We need 3,000 squirrel cages a year for a 7.5 kW, six-pole, 50 Hz motor that runs without pause in either direction, at 965 rpm under full load against a field that turns at 1,000 rpm. The cage fills 44 closed slots in a laminated core 179.2 mm across and 180 mm long: measured from the axis, each slot runs from 56 mm, where it is 2.4 mm wide, to 88.6 mm, where it is 6.6 mm wide, with corner radii of 1 and 3 mm, and all slots twist by 10 degrees over the core's length as a right-hand helix. The bars must be connected to each other beyond both end faces, clear of a 54 mm shaft, and the finished rotor has to slide through a 180 mm stator bore.

The bars need a sound electrical connection at both ends, so bars and rings are die-cast in one piece through the core, whose closed slots serve as the mould.

A380 fills the 2.4 mm slot feet but conducts less well than pure aluminium. The deep slots make up for this with about 142 mm2 a bar. A slip of 3.5% is estimated and still to be tested; it puts 7,500 x 0.035 / 0.965 = 272 W of heat into the cage.

Each end ring is 7 mm high and reaches from 50 to 89 mm radius at the core, so it covers every bar end. With three pole pairs a ring carries 1 / (2 sin 12.3 degrees) = 2.35 times a bar's current. Its section of about 266 mm2 keeps the current density to about 1.3 times the bar's.

At 178 mm across, the rings pass the stator bore with 1 mm all round. Their sides taper by 1 mm over the height, to leave the die.

The part in build123d (millimetres):

```python
"""Rotor cage."""

from build123d import *

STACK_L = 180
BARS = 44
BAR = [(1.2, 56), (3.3, 88.6)]
SKEW = 10
END_RING = (50, 88, 7)


def turned(profile, rounds=()):
    """A body of revolution about z through (r, z) points; rounds are (index, radius)."""
    with BuildPart() as body:
        with BuildSketch(Plane.XZ) as section:
            Polygon(*profile, align=None)
            for index, radius in rounds:
                fillet(section.vertices().sort_by_distance(profile[index])[0], radius)
        revolve(axis=Axis.Z)
    return body.part


def mirrored(points, radii):
    """A section that is alike left and right, from its right side upward, with a radius at each point."""
    with BuildSketch() as outline:
        Polygon(*points, *[(-x, z) for x, z in points[::-1]], align=None)
        for (x, z), radius in zip(points, radii):
            if radius:
                fillet([outline.vertices().sort_by_distance((side * x, z))[0] for side in (-1, 1)], radius)
    return outline.sketch


def slot_ring(count, section):
    with BuildSketch() as slots:
        with PolarLocations(0, count):
            add(section)
    return slots.sketch


def rotor_bars():
    return [Solid.extrude_linear_with_rotation(face, (0, 0, 0), (0, 0, STACK_L), SKEW) for face in slot_ring(BARS, mirrored(BAR, [1, 3])).faces()]


def cage_rings():
    inner, outer, high = END_RING
    return [turned([(inner, z), (outer + 1, z), (outer, z + way * high), (inner + 1, z + way * high)]) for z, way in ((0, -1), (STACK_L, 1))]


with BuildPart() as cage:
    add([*cage_rings(), *rotor_bars()])

result = cage.part
```
